A small vacuum nozzle hangs in its tool rack by a flange, and I need that flange. Take the underside of the nozzle's 10 mm steel collar as zero; the flange bears against it and everything else lies below.

The steel body offers a 7.0 mm knurled seat down to 5.2 mm, with a ring groove 6.2 mm in diameter and 1.5 mm wide, centred at 2.6 mm. A plain 6.2 mm land follows down to 6.4 mm. Leave it bare below 6.0 mm, since a spring bears on its end.

The rack's rim lies at 1.2 mm. Its hole is 13.3 mm across with two flats 10.5 mm apart, and it must hold the nozzle's angle. A plate with an 11 mm slot slides over the flange and strips the nozzle from the machine with 15 N. Up to 17 mm across is free.

The colour is green, for recognition. We build 36,000 a year, used at 15 to 40 °C and wiped with alcohol.

Moulding the flange directly round the steel body needs no fasteners and lets the plastic fill the knurl and groove. Green acetal suits this: it is tough, resists alcohol and carries its colour throughout.

A 16 mm disc, 1.2 mm thick, fills the height between collar and rim. It overlaps the round part of the hole by 1.35 mm a side and the slotted plate by 2.5 mm. If half of the 15 N acts at the disc's edge, 2.9 mm out from a hub flat, the stress is 7.5 × 2.9 / (12.3 × 1.2² / 6), about 7 MPa. That is low for acetal.

The hub is 13 mm across with flats 10.2 mm apart, which leaves 0.15 mm a side in the hole. Its last 0.9 mm tapers in by about 0.6 mm a side, blended with a 2 mm radius, to find the hole. The sides have 0.5 degree of draft so that the mould can part under the disc. The hub ends at 5.9 mm, and the land stays bare below it.

CAD program (build123d, mm):

```python
"""Flange. Origin on the face that bears against the collar."""

from math import radians, tan
from build123d import *

SHANK_D, SHANK_H = 7, 7
HEAD_TOP_D, HEAD_CONE_H, SHANK_R = 5, 1.2, 0.25
GROOVE_D, GROOVE_FROM, GROOVE_TO, FLANK_H = 5.5, 3.4, 4.9, 0.4
RELIEF_D, RELIEF_H, RELIEF_R = 6.7, 0.6, 0.2  # undercut, so that the holder lands on the step
COLLAR_D, COLLAR_H = 10, 5.5
KNURL_D, KNURL_H = 7, 5.2  # seat of the flange, its straight knurl drawn plain
KEY_D, KEY_H = 6.2, 1.5  # ring groove in that seat, which the moulded flange fills
LAND_D, LAND_H = 6.2, 1.2  # plain end of that seat, below the knurl's roots, where the mould shuts off
SLEEVE_D, SLEEVE_H = 4.2, 3.6  # guide sleeve
BORE_D = 3.2  # honed guide, from the sleeve up to the port
PORT_D = 3.8
PORT_H, PORT_CONE_H = 4, 0.1  # the port ends in a drill's cone
EDGE, CORNER_R = 0.15, 0.25
PIN_SINK_D, PIN_DROP = 1.9, 2.4
PIN_HOLE_D = 1.49  # reamed to H6 for a press fit in the collar, which is left unhardened
DISC_D, DISC_H, DISC_R = 16, 1.2, 0.15
HUB_D, HUB_FLATS, HUB_H = 13, 10.2, 4.7
NOSE_IN, NOSE_H, NOSE_R = 0.6, 0.9, 2
DRAFT = 0.5
SHOULDER = COLLAR_H + KNURL_H + LAND_H
BODY_DROP = SHOULDER + SLEEVE_H
FLANGE_H = DISC_H + HUB_H
HANGING = (Align.CENTER, Align.CENTER, Align.MAX)


def rim(part, d, z):
    """The circular edge of diameter d at height z."""
    circles = part.edges().filter_by(GeomType.CIRCLE)
    return circles.filter_by(lambda e: abs(2 * e.radius - d) + abs(e.arc_center.Z - z) < 0.001)


def make_body():
    """Origin on the step that bears against the holder."""
    with BuildPart() as body:
        # Shank: undercut, pilot, ball groove and coned head
        with BuildSketch(Plane.XZ):
            Polygon(
                (0, 0),
                (RELIEF_D / 2, 0),
                (RELIEF_D / 2, RELIEF_H / 2),
                (SHANK_D / 2, RELIEF_H),
                (SHANK_D / 2, GROOVE_FROM - FLANK_H),
                (GROOVE_D / 2, GROOVE_FROM),
                (GROOVE_D / 2, GROOVE_TO),
                (SHANK_D / 2, GROOVE_TO + FLANK_H),
                (SHANK_D / 2, SHANK_H - HEAD_CONE_H),
                (HEAD_TOP_D / 2, SHANK_H),
                (0, SHANK_H),
                align=None,
            )
        revolve(axis=Axis.Z)
        for height in (GROOVE_FROM - FLANK_H, GROOVE_TO + FLANK_H, SHANK_H - HEAD_CONE_H):
            fillet(rim(body, SHANK_D, height), SHANK_R)
        # Collar, flange seat, shut-off land and guide sleeve
        Cylinder(COLLAR_D / 2, COLLAR_H, align=HANGING)
        Cylinder(KNURL_D / 2, COLLAR_H + KNURL_H, align=HANGING)
        Cylinder(LAND_D / 2, SHOULDER, align=HANGING)
        Cylinder(SLEEVE_D / 2, BODY_DROP, align=HANGING)
        chamfer(rim(body, COLLAR_D, 0) + rim(body, LAND_D, -SHOULDER) + rim(body, SLEEVE_D, -BODY_DROP), EDGE)
        fillet(rim(body, RELIEF_D, 0), RELIEF_R)
        fillet(rim(body, KNURL_D, -COLLAR_H) + rim(body, SLEEVE_D, -SHOULDER), CORNER_R)
        # Ring groove that locks the flange
        with BuildSketch(Plane.XY.offset(-COLLAR_H - KNURL_H / 2)):
            Circle(KNURL_D / 2)
            Circle(KEY_D / 2, mode=Mode.SUBTRACT)
        extrude(amount=KEY_H / 2, both=True, mode=Mode.SUBTRACT)
        # Vacuum port and guide bore
        with Locations((0, 0, SHANK_H)):
            CounterBoreHole(BORE_D / 2, PORT_D / 2, PORT_H)
        with Locations((0, 0, SHANK_H - PORT_H)):
            Cone(BORE_D / 2, PORT_D / 2, PORT_CONE_H, align=HANGING, mode=Mode.SUBTRACT)
        # Pin hole, countersunk at both ends
        with Locations(*[Plane((side * COLLAR_D / 2, 0, -PIN_DROP), z_dir=(side, 0, 0)) for side in (-1, 1)]):
            CounterSinkHole(PIN_HOLE_D / 2, PIN_SINK_D / 2, COLLAR_D / 2, counter_sink_angle=90)
    return body.part


def hub_section(width):
    """Half the hub's upright section: a drafted side that blends into the tapered nose."""
    side = width / 2 - (HUB_H - NOSE_H) * tan(radians(DRAFT))
    with BuildSketch() as section:
        Polygon(
            (0, -FLANGE_H),
            (width / 2 - NOSE_IN, -FLANGE_H),
            (side, NOSE_H - FLANGE_H),
            (width / 2, -DISC_H),
            (0, -DISC_H),
            align=None,
        )
        fillet(section.vertices().group_by(Axis.Y)[1], NOSE_R)
    return section.sketch


with BuildPart() as flange:
    # Hub; its nose leads it into the rack
    with BuildSketch(Plane.XZ):
        add(hub_section(HUB_D))
    revolve(axis=Axis.Z)
    # Two flats key it there
    with BuildSketch(Plane.XZ):
        add(hub_section(HUB_FLATS))
        mirror(about=Plane.YZ)
    extrude(amount=HUB_D, both=True, mode=Mode.INTERSECT)
    # Disc
    Cylinder(DISC_D / 2, DISC_H, align=HANGING)
    fillet(rim(flange, DISC_D, 0), DISC_R)
    # Moulded round the body's seat
    Hole(KEY_D / 2)
    with Locations((0, 0, COLLAR_H)):
        add(make_body(), mode=Mode.SUBTRACT)

result = flange.part
```
